- Rear closure of a five-way mains outlet block. It keeps three live or earthed rails in place when plugs are pushed in.
- Datum: middle of the block; depths from the rails' rear edges, positive backward.
- Opening in the block: 118.2 x 29.6, inside corners of radius 0.8.
- Eight windows in the long walls, 5.4 wide, at x -39.4, -15.4, 8.6 and 32.6, rear edges at 2.2.
- Each rail has a tab, 6.35 x 0.8, running back to 11, at (-14, 7), (-10, 0) and (-14, -7). Push-on terminals need at least 8 of it free behind.
- Load: 80 N backward from a plug, at x -48, -24, 0, 24 or 48.
- 208 V, must not feed a flame. Fitted by hand from behind, without tools; 40,000 a year.

The free tab length caps the thickness. At 2 mm, with 0.2 mm of play to the rails, 8.8 mm of tab stands out behind.

Is 2 mm stiff enough? If all 80 N falls on one 24 mm strip across the 29.6 mm opening, and a tab slot's mouth takes 8.25 mm out of that strip, bending stays under 60 MPa. A plug at x 48 pushes 15.4 mm beyond the last catches, which makes 80 x 15.4 / 19.6 = 63 MPa. Nylon with 30% glass bears both. The flame-retardant grade is used.

Eight catches, 4.8 mm wide, snap into the windows; that end plug puts more than half its push on each of the nearest two. They slope toward the front, so pressing the plate in spreads the block's walls, and they are square behind, so they don't slip out.

The tab slots are 6.65 x 1.3 mm with 0.8 mm chamfered mouths on the rail side, because three tabs must find their slots at once and unseen. Nothing is undercut, so a plain two-plate injection mould does it.

The model, in CadQuery:

```python
"""Outlet back. Shuts the rails in and snaps into the body's windows.

z = 0 is the plate's front face, 0.2 behind the rails' rear edges; z points forward, toward the rails.
"""

import cadquery as cq

BEND_R = 1
HOLE_PLAY = 0.25
OUTLETS, OUTLET_PITCH = 5, 24
OUTLET_XS = [(k - (OUTLETS - 1) / 2) * OUTLET_PITCH for k in range(OUTLETS)]
PIN_PITCH = 7
PINS = [(-2, PIN_PITCH), (2, 0), (-2, -PIN_PITCH)]  # line 1, earth, line 2
DRAFT, WALL, PLAY = 0.5, 1.6, 0.15
BODY_L = 121.4
BODY_H = 32.8
SNAP_X = 8.6
SNAP_W = 3
SLIT = 1.2
SNAP_XS = [x + SNAP_X for x in OUTLET_XS]
CATCH_XS = SNAP_XS[:-1]  # next to the end wall the body is too stiff for a catch
TAB_W = 6.35
TAB_T = 0.8
TAB_X = -12
LEAD_IN = 0.8
BACK_T, CATCH = 2, 0.65


def both_sides(half):
    return [(-u, v) for u, v in reversed(half)] + half


def funnel(width, height, length, lead):
    """A slot up through a wall, with a chamfered mouth on top."""
    mouth = (
        cq.Workplane("XY", origin=(0, 0, length - lead))
        .rect(width, height)
        .workplane(offset=lead)
        .rect(width + 2 * lead, height + 2 * lead)
        .loft(ruled=True)
    )
    return cq.Workplane("XY").box(width, height, length, centered=(True, True, False)).union(mouth)


edge = BODY_H / 2 - WALL
outline = (
    cq.Sketch()
    .rect(BODY_L - 2 * WALL - 2 * HOLE_PLAY, 2 * edge - PLAY)
    .vertices()
    .fillet(BEND_R)
)
back = (
    cq.Workplane("XY", origin=(0, 0, -BACK_T))
    .placeSketch(outline)
    .extrude(BACK_T, taper=2 * DRAFT)
)

catch_profile = both_sides([(edge + CATCH, -BACK_T), (edge + CATCH, 0.5 - BACK_T), (edge - PLAY, 0)])
for x in CATCH_XS:
    back = back.union(
        cq.Workplane("YZ", origin=(x, 0, 0))
        .polyline(catch_profile)
        .close()
        .extrude(SNAP_W / 2 + SLIT - 2 * PLAY, both=True)
    )

slot = funnel(TAB_W + 2 * PLAY, TAB_T + 2 * HOLE_PLAY, BACK_T, LEAD_IN)
for x, y in PINS:
    back = back.cut(slot.translate((x + TAB_X, y, -BACK_T)))

result = back
```
